Yearly, 3,000 motors need a plate that fixes a bought signal connector to the top of their rear cover and seals the lead passage against dust and splashes. The cover offers a flat face 36 mm along the shaft and 38 mm across, under a 1 mm gasket, with a 22 mm passage in the middle as datum and four M3 threads at 27 × 29 mm. The connector stands over the same middle with a 17 × 16 mm lead opening and two M3 screws 30 mm apart along the shaft, reaching 4 mm below its foot gasket, while its 24 mm wide body runs out across the shaft between two of the cover's threads, 4 mm above the plate.

Two screw patterns have to share a face of 36 × 38 mm, so the plate uses all of it. The connector's threads lie on the centre line, 15 mm to each side. The cover's screws keep to the corners.

The connector's body hangs over the edges of two of those screws' heads. All four are countersunk, so they lie flush under it. They go in before the connector does.

The plate is 5 mm thick, which gives the connector's screws their 4 mm of thread and keeps their tips 1 mm short of the gasket. Their tapped holes go right through, and the gasket shuts them from below, 2.5 mm outside the passage. A 16 mm square port with rounded corners lets the leads up from the round passage and leaves a continuous band for the gasket round it.

The blank is laser-cut from 6061 sheet, which needs no tooling for the outline and port. The holes are then drilled, sunk and tapped in a jig.

CAD program (OpenSCAD, mm):

```openscad
// Signal plate.

$fn = 96;

CLEARANCE = 3.4;  // M3
SINK_D = 6.8;  // seat of an ISO 10642 M3 head
PLATE_T = 5;
SIGNAL_PLATE = [36, 38];
SIGNAL_SCREWS = [27, 29];
SIGNAL_CORNER = 1.5;
PORT_W = 16;
PORT_R = 4;
FOOT_PITCH = 30;

eps = 0.01;

function corners(size) =
    [for (i = [-1, 1], j = [-1, 1]) [i * size[0] / 2, j * size[1] / 2]];

function foot_screws(y) = [[-FOOT_PITCH / 2, y], [FOOT_PITCH / 2, y]];

module rounded_rectangle(size, r) {
    offset(r = r)
        square([size[0] - 2 * r, size[1] - 2 * r], center = true);
}

module plate_outline(size, corner, port_y) {
    difference() {
        rounded_rectangle(size, corner);
        translate([0, port_y])
            rounded_rectangle([PORT_W, PORT_W], PORT_R);
    }
}

// 90 degree countersink, its seat flush with the top of the plate
module countersunk_hole(d, sink_d) {
    sink_depth = (sink_d - d) / 2;
    translate([0, 0, -eps])
        cylinder(h = PLATE_T + 2 * eps, d = d);
    translate([0, 0, PLATE_T - sink_depth])
        cylinder(h = sink_depth + eps, r1 = d / 2, r2 = sink_d / 2 + eps);
}

difference() {
    linear_extrude(PLATE_T)
        plate_outline(SIGNAL_PLATE, SIGNAL_CORNER, 0);
    for (p = corners(SIGNAL_SCREWS))
        translate(p)
            countersunk_hole(CLEARANCE, SINK_D);
    for (p = foot_screws(0))
        translate([p[0], p[1], -eps])
            cylinder(h = PLATE_T + 2 * eps, d = 3);
}
```
